One cheek of a robot finger's link has to come off so that the next link can be put in sideways. This is that cheek. Datum: the link's root joint; X across the finger, Y to its back, Z to the tip.

- The link's open side is the plane x = 6.65. It has M1.6 threads at (y, z) = (-2.5, 7.4) and (2.8, 19), and a groove 2 mm wide and 0.6 deep, from z = 10.5 to 16 at y = -2.5.
- The next joint's axis is X at y = 0, z = 27. Its 4 mm stub turns in a bush 7 × 1.5 that this piece holds, with 60 N of side load in a knock. The next link bends up to 100° to the front, and beyond 6.45 mm from that axis it is as wide as this one.
- A rubber pad is bonded over the front of the link later. Its side lies on x = 8.2, below y = 1.8, from about z = 6 to 21.
- The root joint's neighbour needs the room below z = 5.4, and behind y = 6.5 the room below z = 6.8.
- Everything stays inside x = 9. Dry rooms; 1,200 a year.

A flat cheek with one bearing seat is quickly milled. I choose 7075-T6 because little metal is left round the bush and the screws.

The plate is 1.95 mm thick, from x = 6.65 to 8.6. The bush sits in a blind 7.02 mm bore that leaves 0.5 mm outside it, so the joint is closed from the side. Round that axis the plate ends in a 6.2 mm radius.

A bar 1.97 mm wide and 0.5 high fits the link's groove. It takes the shear and sets the plate's place, while the screws only clamp.

The screw heads bear at x = 7.7. A head 0.5 mm thick then ends at 8.2, flush with the pad's seat, so the pad can lie over the lower screw. The seat itself is a recess 0.4 mm deep.

The model, in build123d:

```python
"""First phalanx plate."""

import math
from functools import cache
from build123d import *

BARREL_R, HALF, BARREL_EDGE = 6.5, 6.5, 0.5  # a joint's barrel: radius, half width and edge radius
GAP = 0.15  # between barrel and cheek
CHEEK_IN, CHEEK_OUT, CHEEK_R = HALF + GAP, 8.6, 6.2
SWING = 0.2  # room round whatever turns
PHALANX = 27
BACK = 10
BACK_TAPER = 4
BACK_HALF, BACK_R, CREASE, SIDE_R = 7.3, 2.5, 1.1, 0.8  # the back stands in from the sides, behind a crease
STOP = 0.5  # each back ends this far from the axis; the two ends are the extension stop
FLEX = 102
WIDE_FROM, BACK_FROM = 5.6, 6.8  # where the first phalanx widens above its barrel, and where its back begins
PAD_HALF = 9
PAD_SEAT = 8.2
PAD_BACK = 1.8
IDLE_BUSH = (4, 7, 1.5)
RETAIN = 0.02
IDLE_AT = HALF + 0.1
KEY = 4
KEY_L = 7
KEY_R = 0.8
KEY_HEAD, HEAD_T = 8, 0.5  # the key's wafer-head screw: diameter and thickness of its head
SMALL_CLEAR = 1.8
SMALL_BORE = 2.6
WIDE_SEAT = 7.7
PLATE_SCREWS, PLATE_PILOT = [(-2.5, 7.4), (2.8, 19)], ((-2.5, 11.5), (-2.5, 15))
PILOT_W, PILOT_T, LEAD_IN = 2, 0.6, 0.3
CUT, KEEP, HERE = Mode.SUBTRACT, Mode.INTERSECT, Location()
PLANES = {"X": Plane.YZ, "Y": Plane.XZ, "Z": Plane.XY}
WAYS = {"X": Vector(1, 0, 0), "Y": Vector(0, 1, 0), "Z": Vector(0, 0, 1)}


def polar(radius, degrees, centre=(0, 0)):
    return centre[0] + radius * math.cos(math.radians(degrees)), centre[1] + radius * math.sin(math.radians(degrees))


def outline(*corners):
    """A face through corners (u, v), or (u, v, radius) where the corner is rounded."""
    spots, bends = [Vector(c[0], c[1]) for c in corners], []
    for k, corner in enumerate(corners):
        at = spots[k]
        a, b = (spots[k - 1] - at).normalized(), (spots[(k + 1) % len(spots)] - at).normalized()
        half, r = math.acos(max(-1, min(1, a.dot(b)))) / 2, corner[2] if len(corner) > 2 else 0
        bends.append((at + a * r / math.tan(half), at + (a + b).normalized() * (r / math.sin(half) - r), at + b * r / math.tan(half)) if r else (at,))
    edges = []
    for bend, following in zip(bends, bends[1:] + bends[:1]):
        edges += [Edge.make_three_point_arc(*bend)] if len(bend) > 1 else []
        edges += [Edge.make_line(bend[-1], following[0])] if (bend[-1] - following[0]).length > 1e-6 else []
    face = Face(Wire(edges))
    return face if face.normal_at().Z > 0 else -face


def panel(u0, v0, u1, v1, r=0):
    return outline((u0, v0, r), (u1, v0, r), (u1, v1, r), (u0, v1, r))


def disc(d, at=(0, 0)):
    return Face(Wire.make_circle(d / 2, Plane((*at, 0))))


def slot(width, a, b):
    along = (Vector(b) - Vector(a)).normalized() * width / 2
    across, a, b = Vector(-along.Y, along.X), Vector(a) - along, Vector(b) + along
    return outline(*((p.X, p.Y, width / 2) for p in (a - across, b - across, b + across, a + across)))


def prism(sketch, axis, start, end, mode=Mode.ADD, at=HERE):
    """Extrudes a sketch along an axis. Its u, v are y, z for X; x, z for Y; x, y for Z."""
    placed = at * Pos(WAYS[axis] * start) * PLANES[axis].location
    way = (at * Pos(WAYS[axis])).position - at.position
    return extrude([placed * f for f in sketch.faces()], amount=abs(end - start), dir=way * (end - start), mode=mode)


def holes(d, spots, axis, start, end, at=HERE):
    prism(Sketch([disc(d, spot) for spot in spots]), axis, start, end, CUT, at)


def flare(wide, narrow, spot, axis, mouth, way, at=HERE):
    """A 90 degree cone at a hole's mouth; way is the side that the mouth looks to."""
    origin = (PLANES[axis].location * Pos(spot)).position + WAYS[axis] * mouth
    add(at * Solid.make_cone(wide / 2, narrow / 2, (wide - narrow) / 2, Plane(origin, z_dir=WAYS[axis] * -way)), mode=CUT)


def seat(d, spot, axis, mouth, end, at=HERE, lead_in=LEAD_IN):
    """A bore that something is pressed or slid into."""
    holes(d, [spot], axis, mouth, end, at)
    flare(d + 2 * lead_in, d, spot, axis, mouth, math.copysign(1, mouth - end), at)


SIDEWAYS = Rot(0, 0, 90)  # the spread drive lies sideways in the first phalanx


def barrel(length, at=HERE, mode=Mode.ADD):
    """A joint's barrel and the flat flanks that run on from it, with rounded edges."""
    half = outline((0, -HALF), (BARREL_R, -HALF, BARREL_EDGE), (BARREL_R, HALF, BARREL_EDGE), (0, HALF))
    revolve(at * Plane(origin=(0, 0, 0), x_dir=(0, -1, 0), z_dir=(0, 0, 1)).location * half, Axis(at.position, (at * Pos(1, 0, 0)).position - at.position), 180, mode=mode)
    prism(panel(-HALF, -BARREL_R, HALF, BARREL_R, BARREL_EDGE), "Z", 0, length, mode, at)


def key_seat(at=HERE, open_to=None):
    """The drive cheek's hole, tight on the key's flats. A fork in one piece has a slot that widens toward its mouth; there the screw's head centres the key."""
    side = [(KEY / 2, -KEY_L / 2, KEY_R), *([(KEY / 2, KEY_L / 2 - KEY_R), (KEY / 2 + 2 * LEAD_IN, 9)] if open_to else [(KEY / 2, KEY_L / 2, KEY_R)])]
    corners = [(sign * u, v * (open_to or 1), *r) for sign in (1, -1) for u, v, *r in side[::sign]]
    prism(outline(*corners), "X", -CHEEK_OUT, -CHEEK_IN, CUT, at)
    holes(KEY_HEAD + 0.1, [(0, 0)], "X", -CHEEK_OUT - 1, HEAD_T - CHEEK_OUT, at)


def idler_seat(at=HERE, open_to=None):
    """The idler cheek's seat for its bush: blind, or through with a slot for the stub."""
    if open_to:
        seat(IDLE_BUSH[1] + RETAIN, (0, 0), "X", CHEEK_OUT, CHEEK_IN, at)
        prism(slot(IDLE_BUSH[0] + 0.2, (0, 0), (0, 9 * open_to)), "X", CHEEK_IN, CHEEK_OUT, CUT, at)
    else:
        seat(IDLE_BUSH[1] + RETAIN, (0, 0), "X", CHEEK_IN, IDLE_AT + IDLE_BUSH[2], at)


def fork_gap(length, flex=FLEX):
    """Room between the cheeks for the next link."""
    touch = polar(BARREL_R + SWING, 180 + flex, (0, length))
    return disc(2 * (BARREL_R + SWING), (0, length)) + outline((0, length), touch, polar(15, 90 + flex, touch), (-15, length + 9), (BARREL_R + SWING, length + 9),
                                                               (BARREL_R + SWING, length))


def skirt(start, end):
    """A pad's side, which lies in a recess of the link."""
    return outline((-12, start + 1), (PAD_BACK, start - 1.2, 1.6), (PAD_BACK, end - 3, 3), (-4.6, end + 2.8, 1.6), (-BARREL_R, end), (-12, end))


def link_body(length, back, root, pad):
    """The wide part of a link: flat sides that end in cheeks, a tapering rounded back, and recesses for the pad."""
    prism(panel(-CHEEK_OUT, -30, CHEEK_OUT, -CREASE, SIDE_R) + panel(-BACK_HALF, -20, BACK_HALF, 0, BACK_R), "Z", -6, length + 8, at=Pos(0, back, 3) * Rot(BACK_TAPER, 0, 0))
    heel, toe = BARREL_R + 1.3, BARREL_R + 0.9 + (back - BACK) / 2  # the back's two ends are bevelled from these stop edges
    flank = outline((-BARREL_R, STOP), (heel, STOP), (heel + 7, STOP + 10), (toe + 7, length - STOP - 10), (toe, length - STOP), (0, length - STOP),
                    (-CHEEK_R + 0.02, length), (-BARREL_R, length - 6))
    prism(flank + disc(2 * CHEEK_R, (0, length)) - root, "X", -CHEEK_OUT, CHEEK_OUT, KEEP)
    prism(fork_gap(length), "X", -CHEEK_IN, CHEEK_IN, CUT)
    for side in (-1, 1):
        prism(skirt(*pad), "X", side * PAD_SEAT, side * PAD_HALF, CUT)
    key_seat(Pos(0, 0, length))
    idler_seat(Pos(0, 0, length))


def beyond(x, mode, at=HERE):
    """Keeps or cuts all that lies past a seam."""
    prism(panel(-40, -40, 40, 60), "X", x, 40, mode, at)


def plate_features(screws, pilot, at=HERE):
    """A side plate is located by a pilot and held by two screws."""
    prism(slot(PILOT_W - 0.03, *pilot), "X", CHEEK_IN - PILOT_T + 0.1, CHEEK_IN, at=at)
    holes(SMALL_CLEAR, screws, "X", CHEEK_IN, WIDE_SEAT, at)
    holes(SMALL_BORE, screws, "X", WIDE_SEAT, PAD_HALF, at)


FIRST_PAD = (7.1, 18.4)


@cache
def first_phalanx():
    with BuildPart() as link:
        link_body(PHALANX, BACK, panel(-12, -1, 12, WIDE_FROM) + panel(HALF, 0, 12, BACK_FROM), FIRST_PAD)
        barrel(9, SIDEWAYS)
    return link.part


with BuildPart() as plate:
    add(first_phalanx())
    beyond(CHEEK_IN, KEEP)
    plate_features(PLATE_SCREWS, PLATE_PILOT)

result = plate.part
```
